- Bottom of a robot cell's control cabinet; it also holds the cabinet down on the base.
- Datum: the arm's axis, x along the cell, y across.
- Walls: inner faces at x = 239.9 and 948.1, and at y = ±226.1. The two corners at the far x end are rounded inside to 23.1 mm.
- Below lies a flat steel deck with M6 threads at (350, −105), (350, 20), (790, −105), (790, 20), and one for an earth stud at (450, −60).
- Two sensor cables come up at (700, 0) through a sealing grommet made for a 40 mm hole and thin sheet. The deck has a 50 mm hole there, which clears the grommet's 46 mm lower lip.
- The cabinet is IP54 and stands in dust and splashes.
- Make 200 a year.

The deck supports this part over nearly its whole area, so it needs no folds or stiffeners. A flat blank of 1.9 mm DC01, laser-cut, is enough and welds well to walls of similar sheet. Bare DC01 rusts in splashes, so the cabinet is painted once it is welded, with the earth stud's seat left bare.

The outline is 708.2 x 452.2 mm, which fills the space inside the walls. Two corners are rounded to 23.1 mm to follow the inside bends, so the weld seam can run all round without a gap and keep splashes out.

Five 6.6 mm holes give the M6 screws and the earth stud about 0.3 mm of play all round. The cable hole is 40 mm, as the grommet asks. Every opening is cut in the same pass as the outline, so the part needs no drilling.

The part in build123d (millimetres):

```python
"""Cabinet floor."""

from functools import cache
from build123d import *

METRIC = {3: (0.5, 3.4, 6, 5.5, 2.5), 4: (0.7, 4.5, 7.5, 7, 3), 5: (0.8, 5.5, 9.5, 8.5, 4), 6: (1, 6.6, 11, 10, 5),
          8: (1.25, 9, 15, 13, 6), 12: (1.75, 13.5, 20, 18, 10), 16: (2, 17.5, 25, 24, 14)}
PITCH, CLEAR, SINK, HEAD, KEY = ({m: row[k] for m, row in METRIC.items()} for k in range(5))
SENSOR_LEADS = (700, 0)
SHEET = 1.9
SEAM_X = 238
CABINET_X1 = 950
CABINET_Y = 228
CORNER_R = 25
CABINET_SCREWS = [(x, y) for x in (350, 790) for y in (-105, 20)]
GROMMET_HOLE = 40
BASE_EARTH = (450, -60)
DOWN = (Align.CENTER, Align.CENTER, Align.MAX)
HERE = Location()


def on(base, points, z=0):
    return [base * Pos(x, y, z) for x, y in points]


def drill(places, d, depth):
    with Locations(*places):
        Cylinder(d / 2, depth, align=DOWN, mode=Mode.SUBTRACT)


def outline(plane, corners):
    """A sketch through corners (u, v) or (u, v, radius)."""
    with BuildSketch() as sketch:
        with BuildLine():
            Polyline(*[c[:2] for c in corners], close=True)
        make_face()
        for u, v, radius in (c for c in corners if len(c) > 2):
            fillet(sketch.vertices().sort_by_distance((u, v, 0))[0], radius)
    face = sketch.face()
    return plane * (face if face.normal_at().Z > 0 else -face)


INNER_Y = CABINET_Y - SHEET


@cache
def make_cabinet_floor():
    x0, x1, r = SEAM_X + SHEET, CABINET_X1 - SHEET, CORNER_R - SHEET
    with BuildPart() as floor:
        extrude(outline(Plane.XY, [(x0, -INNER_Y), (x1, -INNER_Y, r), (x1, INNER_Y, r), (x0, INNER_Y)]), SHEET)
        drill(on(HERE, [*CABINET_SCREWS, BASE_EARTH], SHEET), CLEAR[6], SHEET)
        drill([Pos(*SENSOR_LEADS, SHEET)], GROMMET_HOLE, SHEET)
    return floor.part


result = make_cabinet_floor()
```
